In our welding positioner the spindle's hub is live with the work, while the deck that carries it is earthed. This part keeps the two apart and centres the hub.

Take the deck's underside as the datum. The deck is 5 mm thick with a 110 mm hole. The hub, 101.7 mm across, passes up through it and has a 146 mm flange below, which may sit at most 3 mm under the deck. Four M8 screws on a 130 mm circle clamp the joint; each runs in an insulating sleeve, 10 mm across, that reaches 1 mm below the datum.

The joint carries 1 kN and a tipping moment of 175 N m. Welding voltage stays under 100 V, the hub may reach 100 °C, and conductive brush dust settles on the deck. Quantity: 200 a year.

The joint must stay tight under clamping at 100 °C, so a soft plastic that creeps is out. Phenolic laminate insulates and keeps its thickness. The tipping moment adds only 175,000 / 207,000 = 0.85 MPa at the edge of the clamped ring.

I make flange and spigot in one piece, turned from tube in one chucking, so there is no seam for brush dust to bridge. The flange is 2 mm thick and 150 mm across, 2 mm beyond the hub's own flange all round, which lengthens the path over the edge.

The spigot is 109.7 mm outside and 102 mm inside, 0.3 mm loose on deck and hub, so it centres without being pressed. Its wall is nearly 4 mm and it ends flush with the deck's top, where the dust lies. Four 10.3 mm holes let the screws' sleeves reach into the flange.

The model, in FreeCAD:

```python
"""Hub liner. Its flange lies clamped between hub and deck, at 5 MPa with the rated load; its spigot only centres the hub. The deck's underside lies at z = 26, with z upward."""

import math
import FreeCAD as App
import Part
from FreeCAD import Vector

PLATE = 5
DECK_TOP = 31
DECK_UNDER = DECK_TOP - PLATE
HUB_D = 102
HUB_PLAY = 0.3
HUB_SCREWS = 4
HUB_PCD = 130
HUB_FLANGE_D = 146
LEAD_IN = 0.5
INSULATION, LINER_WALL = 2, 4  # the wall is thicker where the brush dust settles
HUB_FACE, DECK_HOLE, LINER_D = DECK_UNDER - INSULATION, HUB_D + 2 * LINER_WALL, HUB_FLANGE_D + 2 * INSULATION
SLEEVES = {6: (8, 14), 8: (10, 18)}
SLEEVE_PLAY = 0.3


def polar(r, angle):
    return r * math.cos(math.radians(angle)), r * math.sin(math.radians(angle))


def circle_of(count, pcd):
    return [polar(pcd / 2, 360 * k / count) for k in range(count)]


def turned(*profile):
    """Revolves an outline of (radius, z) about z."""
    points = [Vector(r, 0, z) for r, z in profile]
    face = Part.Face(Part.makePolygon(points + points[:1]))
    return face.revolve(Vector(0, 0, 0), Vector(0, 0, 1), 360)


def pierce(shape, d, t, *places):
    """Holes through a wall t thick, from each place on its face inward."""
    return shape.cut([Part.makeCylinder(d / 2, t, place, Vector(0, 0, -1)) for place in places])


bore, spigot, flange, c = HUB_D / 2, (DECK_HOLE - HUB_PLAY) / 2, LINER_D / 2, LEAD_IN
liner = turned((bore + c, HUB_FACE), (flange, HUB_FACE), (flange, DECK_UNDER), (spigot, DECK_UNDER), (spigot, DECK_TOP - c), (spigot - c, DECK_TOP), (bore, DECK_TOP), (bore, HUB_FACE + c))
liner = pierce(liner, SLEEVES[8][0] + SLEEVE_PLAY, INSULATION, *[Vector(x, y, DECK_UNDER) for x, y in circle_of(HUB_SCREWS, HUB_PCD)])

result = liner
Part.show(result)
```
